A worn hoist needs an upright that carries its boom's moment down to a beam across the pelvis. Take the beam's top as z = 0 and the upright's front face as x = 0, in mm. The beam offers two M8 screws from below, 10 and 30 behind that face. A 3 mm plate lies against the front and takes M6 screws at z 157 and 447; the boom's post is bolted through it with M8 screws at z 302, 337 and 372. A sheet cover rests on top at z 463 and takes two M4 screws, 9 and 31 behind the face. Electronics leave 17 either side of the centreline. At worst, a stalled winch pulls down with 530 N, 442 ahead of the front face. Yearly need: five.

The load bends the upright forward, so depth counts and width is scarce. I make it 40 mm deep and 30 wide, milled from 7075.

Three pockets from one side leave 4 mm flanges front and rear and a 3 mm web. That section has a modulus of about 4,300 mm³. The moment about its middle is 530 N × 0.462 m = 245 N m, so the stress is about 57 MPa. Milling from one side keeps it to one pocketing set-up, and the corners have an 8 mm radius for a stout cutter.

The metal stays solid where screws enter: at the foot, round the three post bolts and at both M6 threads. At the foot the rear screw works hardest. With the front edge as pivot it takes about 7 kN, so both M8 threads run 19 mm deep.

The model, in build123d:

```python
"""Spine. Takes the boom's moment down to the pelvis. Here the beam's top lies at z = 43, so every height is 43 more than in the brief"""

from collections import namedtuple
from math import asin, atan2, copysign, cos, hypot, pi, radians, sin, tan
from build123d import *

LEAD = 0.4  # lead-in of reamed holes
PACK_HEIGHT = 507
SKIN = 1
BEAM_TOP = 43
SPINE_WIDTH, SPINE_DEPTH = 30, 40
SPINE_FOOT_BOLTS = [(-10, 0), (-30, 0)]
SPINE_BOLTS = [(0, 62), (0, 200), (0, 490)]
LATCH_SCREWS = [(-9, 0), (-31, 0)]
POST_BOLTS = [(0, z) for z in (345, 380, 415)]
COARSE = {2.5: 0.45, 3: 0.5, 4: 0.7, 5: 0.8, 6: 1, 8: 1.25, 10: 1.5, 12: 1.75}
X = Vector(1, 0, 0)
Z = Vector(0, 0, 1)
Eye = namedtuple("Eye", "x y r")


def outline(*points):
    """A face drawn counter-clockwise through corners (x, y), rounded corners (x, y, r) and round Eyes, given by their centres."""

    def headings(discs):
        pairs = zip(discs, discs[1:] + discs[:1])
        return [atan2(b.y - a.y, b.x - a.x) - asin((b.r - a.r) / hypot(b.x - a.x, b.y - a.y)) for a, b in pairs]

    def rim(eye, way):
        return Vector(eye.x + eye.r * sin(way), eye.y - eye.r * cos(way))

    discs = [p if isinstance(p, Eye) else Eye(p[0], p[1], 0) for p in points]
    ways, edges = headings(discs), []
    for k, p in enumerate(points):
        if len(p) == 3 and not isinstance(p, Eye):
            way, turn = ways[k - 1], (ways[k] - ways[k - 1] + pi) % (2 * pi) - pi
            r, back = copysign(p[2], turn), p[2] * tan(abs(turn) / 2)
            discs[k] = Eye(p[0] - back * cos(way) - r * sin(way), p[1] - back * sin(way) + r * cos(way), r)
    for k, disc in enumerate(discs):
        if disc.r:
            turn = (ways[k] - ways[k - 1]) % copysign(2 * pi, disc.r)
            edges.append(Edge.make_three_point_arc(*(rim(disc, ways[k - 1] + turn * t) for t in (0, 0.5, 1))))
        edges.append(Edge.make_line(rim(disc, ways[k]), rim(discs[(k + 1) % len(discs)], ways[k])))
    return Face(Wire(edges))


def window(x0, y0, x1, y1, r=0):
    return outline(*[(x, y, r) if r else (x, y) for x, y in ((x0, y0), (x1, y0), (x1, y1), (x0, y1))])


def plate(sketch, thickness, mode=Mode.ADD, y=0):
    """Extrudes a side view (x, z) evenly about y."""
    extrude(Plane.XZ.offset(-y) * sketch, amount=thickness / 2, both=True, mode=mode)


def panel(sketch, x0, x1, mode=Mode.ADD):
    """Extrudes a front view (y, z) from x0 to x1."""
    extrude(Plane.YZ.offset(x0) * sketch, amount=x1 - x0, dir=X, mode=mode)


def stud(at, way, d, length, mode=Mode.ADD):
    add(Solid.make_cylinder(d / 2, length, Plane(origin=at, z_dir=way)), mode=mode)


def hole(at, way, d, depth, kind="drill", blind=False, pitch=None):
    """One hole from its mouth along way: drill, ream, seal (reamed, without a chamfer), tap, flat (a counterbore), sink (a countersink of 90 degrees), cone (of 60) or port (ISO 6149: 15 degrees a side, then 45)."""
    mouth = Plane(origin=at, z_dir=way)
    if kind in ("sink", "cone"):
        add(Solid.make_cone(d / 2, d / 2 - depth * tan(radians(45 if kind == "sink" else 30)), depth, mouth), mode=Mode.SUBTRACT)
        return
    if kind == "port":
        throat = d / 2 - depth * tan(radians(15))
        add([Solid.make_cone(d / 2, throat, depth, mouth), Solid.make_cone(throat, throat - 1, 1, mouth.offset(depth))], mode=Mode.SUBTRACT)
        return
    stud(at, way, d, depth, Mode.SUBTRACT)
    if kind in ("drill", "seal") and blind:
        add(Solid.make_cone(d / 2, 0, 0.3 * d, mouth.offset(depth)), mode=Mode.SUBTRACT)
    if kind == "tap" and blind:
        pitch = pitch or COARSE[d]
        stud(at, way, d - pitch, depth + 2 * pitch, Mode.SUBTRACT)
    if kind == "ream":
        add(Solid.make_cone(d / 2 + LEAD, d / 2, LEAD, mouth), mode=Mode.SUBTRACT)


def holes(spots, way, d, depth, kind="drill", blind=False, pitch=None):
    for at in spots:
        hole(Vector(at), Vector(way), d, depth, kind, blind, pitch)


def at_x(x, spots):
    return [(x, y, z) for y, z in spots]


def at_z(z, spots):
    return [(x, y, z) for x, y in spots]


top = PACK_HEIGHT - SKIN
with BuildPart() as spine:
    panel(window(-SPINE_WIDTH / 2, BEAM_TOP, SPINE_WIDTH / 2, top), -SPINE_DEPTH, 0)
    for z0, z1 in ((78, 190), (210, 334), (427, 478)):
        plate(window(-SPINE_DEPTH + 4, z0, -4, z1, 8), SPINE_WIDTH - 3, Mode.SUBTRACT, y=-1.5)
    holes(at_x(0, SPINE_BOLTS[1:]), -X, 6, 12, "tap", True)
    holes(at_x(0, POST_BOLTS), -X, 8, 19, "tap", True)
    holes(at_z(BEAM_TOP, SPINE_FOOT_BOLTS), Z, 8, 19, "tap", True)
    holes(at_z(top, LATCH_SCREWS), -Z, 4, 9, "tap", True)

result = spine.part
```
